- Job: presses the roots of a quadcopter's four arms onto the plate below, and bears the electronics stack.
- Datum: aircraft centre, x across, y along; z = 0 on the arms' upper faces.
- M3 screws come from below at (±19, ±26.5) for the arms and (±15.25, ±15.25) for the stack. They must find their thread here, and are turned from below only.
- M3 screws pass through at (±10.5, ±36.5) into standoffs, 5.5 mm across, that stand on this plate.
- Each arm, loaded by its rotor, pushes up with 140 N about 5 mm outboard of its two screws.
- Above: a circuit board at z = 6.2, whose parts hang down to z = 3.7, and on the centre line a capacitor 10 mm across, down to z = 3.8.
- Dry outdoor use; 400 a year.

Eight screws need threads that nobody can hold from above, so eight press nuts go into 4.2 mm holes. That wants a ductile metal sheet: 6061-T6, routed in one set-up.

The plate bends over each arm's pair of screws. 140 N at 5.4 mm, on the 17.0 mm of width left beside the holes, gives about 43 MPa at 2.5 mm thickness. At 1.5 mm it would be 119 MPa and far softer. The plate also stays 1.2 mm below the board's lowest parts.

The outline spreads over the four roots and draws in between them, to 40.2 mm across. It keeps the nuts' centres 4.85 mm from the edge, at the arms and at the stack. Makers of M3 press nuts ask for 4.8 mm, since pressing them in nearer can bulge the edge: an outline 0.3 mm further in beside the arms' nuts and 0.1 mm beside the stack's would leave only 4.55 mm and 4.75 mm. The four standoff holes are plain 3.2 mm clearance.

CAD program (FreeCAD, mm):

```python
"""Clamp plate."""

import math
import FreeCAD as App
import Part
from FreeCAD import Vector

CLAMP_T = 2.5
M3_HOLE = 3.2
PRESS_NUT_HOLE = 4.2
QUARTERS = [(-1, -1), (1, -1), (1, 1), (-1, 1)]
STACK = 30.5  # standard square of flight stacks
STACK_AT = (STACK / 2, STACK / 2)
NUT_AT, MID_POST_AT = (19, 26.5), (10.5, 36.5)
CLAMP_EDGE = [(20.1, 17, 8), (24.1, 24, 4), (23.6, 29.5, 4), (14.5, 41, 4), (7.5, 41, 3), (4.5, 38, 3)]  # one quarter; press nuts need 4.8 from centre to edge


def outline(corners):
    """A face through corners (x, y, radius)."""
    points = [Vector(x, y, 0) for x, y, _ in corners]
    arcs = []
    for i, (_, _, radius) in enumerate(corners):
        corner = points[i]
        back = (points[i - 1] - corner).normalize()
        ahead = (points[(i + 1) % len(points)] - corner).normalize()
        inward = (back + ahead).normalize()
        half_angle = back.getAngle(ahead) / 2
        setback = radius / math.tan(half_angle)
        middle = corner + inward * (radius / math.sin(half_angle) - radius)
        arcs.append((corner + back * setback, middle, corner + ahead * setback))
    edges = []
    for i, (start, middle, end) in enumerate(arcs):
        edges.append(Part.LineSegment(arcs[i - 1][2], start).toShape())
        edges.append(Part.Arc(start, middle, end).toShape())
    return Part.Face(Part.Wire(edges))


def across(corners):
    """The same corners on the other side of the centre line."""
    return [(-x, *rest) for x, *rest in reversed(corners)]


def whole(half):
    return [*half, *across(half)]


def four(place):
    return [(sx * place[0], sy * place[1]) for sx, sy in QUARTERS]


front = [(x, -y, r) for x, y, r in reversed(CLAMP_EDGE)]
plate = outline(whole([*front, *CLAMP_EDGE])).extrude(Vector(0, 0, CLAMP_T))
for x, y in four(MID_POST_AT):
    plate = plate.cut(Part.makeCylinder(M3_HOLE / 2, CLAMP_T, Vector(x, y, 0)))
for x, y in [*four(NUT_AT), *four(STACK_AT)]:
    plate = plate.cut(Part.makeCylinder(PRESS_NUT_HOLE / 2, CLAMP_T, Vector(x, y, 0)))

result = plate
Part.show(result)
```
